Please draw a small rocking arm for a rotor head. It takes the up-and-down motion of the swashplate's rim and hands it on, reversed and at the same size, to the stabiliser bar.

The arm swings ±25° about a shoulder screw, 5 mm thick, whose shoulder is 6 mm long between a sliding block and the screw's head. That pivot is the datum. At 44 mm on one side, a hinge link hangs on a long shoulder screw with an M4 thread, entering from the block's side; the link's pull runs 24 mm from the arm's face on that side. At 44 mm on the other side sits a rod-end ball, held by an M4 screw from the outer side, its centre 6 mm off the arm. All three axes are parallel and in line.

The servos can force 365 N through either end, across the arm. Everything turns with the mast at 865 rpm, in rain and dust. 60 a year; keep it light.

Equal arms of 44 mm reverse the motion at 1:1, so the shape is a straight lever with its pivot in the middle. It is milled from 7075-T6 plate, with the pivot hole reamed to 8 mm, the link's end tapped M8 and the ball's end M4.

The pivot's shoulder sets the thickness. At 5.8 mm the arm keeps 0.2 mm of play and swings freely when the screw is tight. The same 5.8 mm is nearly one and a half diameters of M4 thread, so the ball's end needs no boss or nut.

Bending is greatest at the pivot: 365 N × 44 mm = 16 N m. The eye there is 15 mm across with an 8 mm hole, a section of 185 mm³, so the stress is 87 MPa. Towards the ball the moment falls, so the arm tapers to an eye of 10 mm. That leaves 3 mm of metal round the thread and takes mass off where it sits farthest out.

Screws with M4 threads are too thin for the link and the pivot. The link pulls 24 mm from its thread: 365 N × 24 mm = 8.8 N m, or about 2900 MPa in the core of an M4 screw, where even class 12.9 breaks at 1200. At the pivot the ball's pull, 12 mm out from the block, takes back half of that moment; the 4.4 N m left still mean about 1450 MPa in M4. So the link's end is an eye of 16 mm, 12 mm thick towards the outer side and tapped M8, for a screw with a 10 mm shoulder (330 MPa), and the arm keeps its width up to it. The pivot is an M6 screw with an 8 mm shoulder (410 MPa). Its thread may be only 8 mm long, as the mast runs behind the block's 9 mm wall. The link's designer is asked for an eye of 16 mm bored to 10 mm, and the block's designer for an M6 thread at the pivot. Both screws must be of class 12.9. So must the ball's M4 screw: 365 N × 6 mm = 2.2 N m, or about 720 MPa in its core, where class 8.8 yields at 640.

The link's pull also twists the arm, as it runs 27 mm from the middle of its thickness: 365 N × 27 mm = 9.9 N m, or about 75 MPa of shear where the arm is 15 mm wide. 7075-T6 yields in shear near 290 MPa, so between the eyes 5.8 mm is thick enough.

CAD program (FreeCAD, mm):

```python
"""Washout arm."""

import math
import FreeCAD as App
import Part
from FreeCAD import Vector

UPPER_R = 44


def lever(start, middle, end):
    """Round eyes (u, diameter) along x, each joined to the next by tangents."""
    def rim(eye, a):
        u, d = eye
        return Vector(u + d / 2 * math.cos(a), d / 2 * math.sin(a), 0)

    def arc(eye, a, b):
        return Part.Arc(rim(eye, a), rim(eye, (a + b) / 2), rim(eye, b)).toShape()

    def line(eye0, eye1, a):
        return Part.LineSegment(rim(eye0, a), rim(eye1, a)).toShape()

    lean0, lean1 = [math.acos((d0 - d1) / 2 / (u1 - u0)) for (u0, d0), (u1, d1) in ((start, middle), (middle, end))]
    return Part.Face(Part.Wire([
        arc(start, lean0, 2 * math.pi - lean0),
        line(start, middle, -lean0),
        arc(middle, -lean0, -lean1),
        line(middle, end, -lean1),
        arc(end, -lean1, lean1),
        line(end, middle, lean1),
        arc(middle, lean1, lean0),
        line(middle, start, lean0),
    ]))


def drill(part, x, d, start, end):
    """Cuts a hole along z from start to end."""
    return part.cut(Part.makeCylinder(d / 2, end - start, Vector(x, 0, start)))


part = lever((-UPPER_R, 16), (0, 15), (UPPER_R, 10)).extrude(Vector(0, 0, 5.8))
part = part.fuse(Part.makeCylinder(8, 12, Vector(-UPPER_R, 0, 0)))  # the link's eye, thicker towards the outer side
part = drill(part, 0, 8, 0, 6)  # reamed for the pivot's shoulder
part = drill(part, -UPPER_R, 8, 0, 12)  # M8 for the link's screw
part = drill(part, UPPER_R, 4, 0, 6)  # M4 for the ball's screw

result = part
Part.show(result)
```
